A thin steel strip, 25 wide and 0.1 thick, arches through the slide of a linear axis. The slide travels under it at up to 250 mm/s, for 3,000 km, without lubrication. At the arch's crest something must carry the strip and keep it off the aluminium.

There is a groove across the slide for it, 4 wide. The groove's floor is 1.8 below the strip's underside, and the metal beside it 0.45 below. The walls at its ends stand 27.8 apart. The strip presses down with about 5 N. The slide's cover also rests on this piece, just outside the strip, from 12.71 off the middle. Strip and cover keep it from lifting out. 4,000 a year.

Dry sliding on steel at 5 N suits acetal, and a plain bar is easily injection moulded. It is 3.8 wide, with 0.1 of play on each side of the groove, and 1.78 high, so it carries the strip 0.43 clear of the metal.

Wear decides the grade. Plain acetal loses about 1.3 × 10⁻⁶ mm³ per N m, dry on steel. Over 3,000 km at 5 N that is 20 mm³, or 0.28 off the top under the strip. Such figures scatter by a factor of two, and at 32 mm³ the strip reaches the aluminium. So the bar is moulded in acetal with 20% PTFE, which wears about a quarter as fast and loses about 0.08.

The top edges are rounded 1 mm, so the strip runs on and off without meeting an edge; a flat 1.8 wide remains in the middle. The bottom edges are chamfered 0.3 to clear the groove's corners.

The length is 26.8. That reaches 0.9 past the strip on each side, which gives the cover its rest, and leaves 0.5 at each end wall. With the bar shifted against one wall, its other end still stands 12.9 off the middle, 0.19 under the cover. The gate is on one end, where its vestige fits in that gap and never touches the strip. No fastening is needed, since groove, strip and cover shut it in.

The model, in CadQuery:

```python
"""Sliding bar. It lies in the slide's slot, under the strip."""

import cadquery as cq

CHANNEL_HALF = 13.8
BAR_W, BAR_H, BAR_END = 4, 1.8, CHANNEL_HALF - 0.4  # its ends leave room for the gate's vestige

half = BAR_W / 2 - 0.1
bar = (
    cq.Workplane("XY")
    .box(2 * half, 2 * BAR_END, BAR_H - 0.02, centered=(True, True, False))
    .edges("|Y and <Z")
    .chamfer(0.3)
    .edges("|Y and >Z")
    .fillet(1)
)

result = bar
```
